This link carries a drawing toy's right forearm. Datum: the shoulder's vertical axis and the arm's mid-plane; x runs outward through the coupling, −y is forward.

- Inner end: a collar's 13.3 mm round socket from x 58.4 to 62. Before it lies a 13.1 mm seat, from x 57.2, with flats 4.7 mm above and 5.6 mm below the axis. A 6 × 3 mm magnet must sit on the axis with its face at x 57.2, and never get loose.
- Elbow: vertical axis at (77.15, −46.35). The forearm's bush, 6.1 mm bore and 9 mm outside, stands from 0.1 to 5.2 mm below the mid-plane. The forearm's flat top is 3.1 mm below it.

The elbow turns freely and must not drop the forearm. Together with its partner, the arm holds up 30 g of forearms and pen, reaching 115 mm past the elbow. Sag spoils the drawing. The coupling opens at about 2 N on the elbow. 50,000 a year.

The elbow lies 46 mm to one side of the coupling's axis, so the hanging weight twists the arm as well as bending it. Stiffness decides the section, not the 2 N push.

I mould it in ABS as a bar 9 mm wide and 5.8 mm thick. It leaves the collar straight, bends once and runs straight to a 17 mm elbow disc. It is cored from below, but walls and roof stay 2.8 mm thick to resist the twist, and a small web crosses the pocket.

The inner end is a 13.2 mm spigot with a flatted key that sets the arm's angle. A pocket in its face takes the magnet, which the cemented collar then shuts in.

At the elbow a 13 mm recess makes room for the forearm's bush. A post, 5.9 mm at its end, reaches down through it to 5.2 mm. A 2.6 mm washer-head screw in the post carries the forearm and leaves it free to turn.

The model, in FreeCAD:

```python
"""Right upper arm."""

import math
import FreeCAD as App
import Part
from FreeCAD import Vector

DRAFT = 0.7
LARGE = dict(d=2.6, pilot=2.05)
UPPER_ARM, ARM_CRANK = 90, 31  # shoulder to elbow, and the elbow's bearing from the coupling's axis
ARM_W, ARM_T, BOW_R = 9, 5.8, 19.5
LINK_GAP, LINK_ROUND = 0.2, 0.8
LINK_WALL = 1.8
ARM_WALL = 2.8
ELBOW_D = 17
PIVOT_D = 6
PIVOT_LAND = 2.1
COLLAR_X = 49
COLLAR_L = 13
SPIGOT_D = 13.2  # the upper arm's end in the collar
SOCKET_L, COLLAR_WEB, NOSE_L, KEY_D = 7.2, 1, 1.2, 13
UPPER_FLAT, LOWER_FLAT = 4.7, 5.6  # from the coupling's axis; unequal, so that a collar seats one way up only
MAGNET_D = 6
MAGNET_T = 3
KINK_R = 1.2  # rounds the corners between the arm and the elbow


def polar(radius, angle, about=Vector(0, 0, 0)):
    return about + Vector(radius * math.cos(math.radians(angle)), radius * math.sin(math.radians(angle)), 0)


def lean(height, angle=DRAFT):
    return abs(height) * math.tan(math.radians(angle))


PIVOT_L = LINK_GAP + PIVOT_LAND
COUPLING_X = COLLAR_X + SOCKET_L
NOSE_X = COUPLING_X + COLLAR_WEB
SPIGOT_X = NOSE_X + NOSE_L


def posts(places, root, tip, d, draft=DRAFT):
    """Round posts or cored holes from height root to height tip, d across at the tip."""
    radii = (d / 2 + lean(tip - root, draft), d / 2)
    low, high = radii if tip > root else radii[::-1]
    return [Part.makeCone(low, high, abs(tip - root), Vector(p.x, p.y, min(root, tip))) for p in places]


def pilots(places, mouth, floor, screw):
    """Drafted pilot holes for thread-forming screws, with a lead-in."""
    holes = posts(places, mouth, floor, screw["pilot"] - 2 * lean(abs(floor - mouth) - screw["d"]))
    return holes + posts(places, mouth, mouth + math.copysign(0.4, floor - mouth), screw["pilot"], draft=40)


def polygon(points):
    return Part.Face(Part.makePolygon(points + points[:1]))


def turned(outline):
    """Revolves an outline of corners, given as x and radius, about the x axis."""
    return polygon([Vector(x, r, 0) for x, r in outline]).revolve(Vector(0, 0, 0), Vector(1, 0, 0), 360)


side = -1
elbow, end = polar(UPPER_ARM, side * ARM_CRANK), COLLAR_X + COLLAR_L

# The arm runs straight, round a bend toward side, and straight to the elbow
bend = end + 0.5
centre = Vector(bend, side * BOW_R, 0)
turn = math.degrees(
    math.atan2(side * (elbow.y - centre.y), elbow.x - bend) - math.acos(BOW_R / (elbow - centre).Length)
)
bend_end = polar(BOW_R, side * turn, centre)
across = polar(1, side * turn)
along = (elbow - bend_end).normalize()


def outline(inset, z):
    """The arm's plan at height z, drawn in by inset."""
    w, r = ARM_W / 2 - inset, KINK_R + inset
    middle = side * (turn - 90) / 2
    reach = math.sqrt((ELBOW_D / 2 + KINK_R) ** 2 - (ARM_W / 2 + KINK_R) ** 2)

    def kink(out):
        """Start, middle and end of a corner's rounding, from the arm to the elbow."""
        about = elbow - along * reach + out * (ARM_W / 2 + KINK_R)
        to_arm, to_elbow = out * -1, (elbow - about).normalize()
        return [about + d * r for d in (to_arm, (to_arm + to_elbow).normalize(), to_elbow)]

    outer, inner = kink(across), kink(across * -1)
    outer_end = polar(BOW_R + w, side * turn, centre)
    inner_end = polar(BOW_R - w, side * turn, centre)
    curves = [
        Part.Arc(Vector(end, -w, 0), Vector(end - w, 0, 0), Vector(end, w, 0)),
        Part.LineSegment(Vector(end, w, 0), Vector(bend, w, 0)),
        Part.Arc(Vector(bend, w, 0), polar(BOW_R + w, middle, centre), outer_end),
        Part.LineSegment(outer_end, outer[0]),
        Part.Arc(*outer),
        Part.Arc(outer[2], elbow + along * (ELBOW_D / 2 - inset), inner[2]),
        Part.Arc(*inner[::-1]),
        Part.LineSegment(inner[0], inner_end),
        Part.Arc(inner_end, polar(BOW_R - w, middle, centre), Vector(bend, -w, 0)),
        Part.LineSegment(Vector(bend, -w, 0), Vector(end, -w, 0)),
    ]
    return Part.Wire([c.toShape() for c in curves]).translated(Vector(0, 0, z))


def link_bar(thick):
    """A link's solid bar, drafted both ways from its middle, with rounded corners and edges."""
    half = Part.makeLoft([outline(0, 0), outline(lean(thick / 2), thick / 2)], True, True)
    half = half.makeFillet(LINK_ROUND, [e for e in half.Edges if e.CenterOfMass.z > thick / 2 - 0.01])
    return half.fuse(half.mirror(Vector(0, 0, 0), Vector(0, 0, 1))).removeSplitter()


def pockets(thick, wall):
    """Pockets in a link's underside."""
    low, high = -thick / 2, thick / 2 - wall
    w, d = ARM_W / 2 - wall, lean(thick - wall)
    section = polygon([
        Vector(bend, -w, low), Vector(bend, w, low), Vector(bend, w - d, high), Vector(bend, -w + d, high)
    ])
    axis = Vector(0, 0, side)
    core = section.revolve(centre, axis, 90 + turn)
    core = core.fuse(section.rotated(centre, axis, 90 + turn).extrude(elbow - bend_end))
    start = end + 0.7
    root = polygon([
        Vector(start - 5, -ARM_W / 2, low), Vector(start, -ARM_W / 2, low),
        Vector(start + d, -ARM_W / 2, high), Vector(start - 5, -ARM_W / 2, high)
    ]).extrude(Vector(0, ARM_W, 0))
    x, y = UPPER_ARM - 20, side * BOW_R
    rib = polygon([
        Vector(x, y - 0.6, low), Vector(x, y + 0.6, low), Vector(x, y + 0.6 + d, high), Vector(x, y - 0.6 - d, high)
    ]).extrude(Vector(20, 0, 0))
    hub = Part.makeCone(ELBOW_D / 2, ELBOW_D / 2 + d, high - low, Vector(elbow.x, elbow.y, low))
    return core.cut([root, rib, hub])


def elbow_post(arm, at, thick):
    """The upper half of an elbow: a post that takes the screw."""
    roof, tip = thick / 2 - LINK_WALL, -thick / 2 - PIVOT_L
    arm = arm.cut(posts([at], -thick / 2, roof, ELBOW_D - 2 * LINK_WALL - 0.4))
    arm = arm.fuse(posts([at], roof, tip, PIVOT_D - 0.1, draft=0.55)).removeSplitter()
    return arm.cut(pilots([at], tip, roof + 0.4, LARGE))


def arm_magnet_seat():
    """The pocket for a magnet that the collar's web shuts in."""
    return Part.makeCylinder(MAGNET_D / 2 + 0.05, MAGNET_T, Vector(NOSE_X, 0, 0), Vector(1, 0, 0))


# two flats clock it in the collar
key = turned([(NOSE_X, 0), (SPIGOT_X, 0), (SPIGOT_X, KEY_D / 2), (NOSE_X + 0.4, KEY_D / 2), (NOSE_X, KEY_D / 2 - 0.4)])
key = key.common(Part.makeBox(10, 2 * KEY_D, UPPER_FLAT + LOWER_FLAT, Vector(NOSE_X - 5, -KEY_D, -LOWER_FLAT)))

spigot = turned([
    (SPIGOT_X, 0), (end + 0.3, 0), (end + 0.3, 2.5), (end - 0.2, SPIGOT_D / 2), (SPIGOT_X, SPIGOT_D / 2)
])
arm = link_bar(ARM_T).fuse(spigot).fuse(key).removeSplitter()
arm = arm.cut(pockets(ARM_T, ARM_WALL))
arm = arm.cut(arm_magnet_seat())
arm = elbow_post(arm, elbow, ARM_T)

result = arm.removeSplitter()
Part.show(result)
```
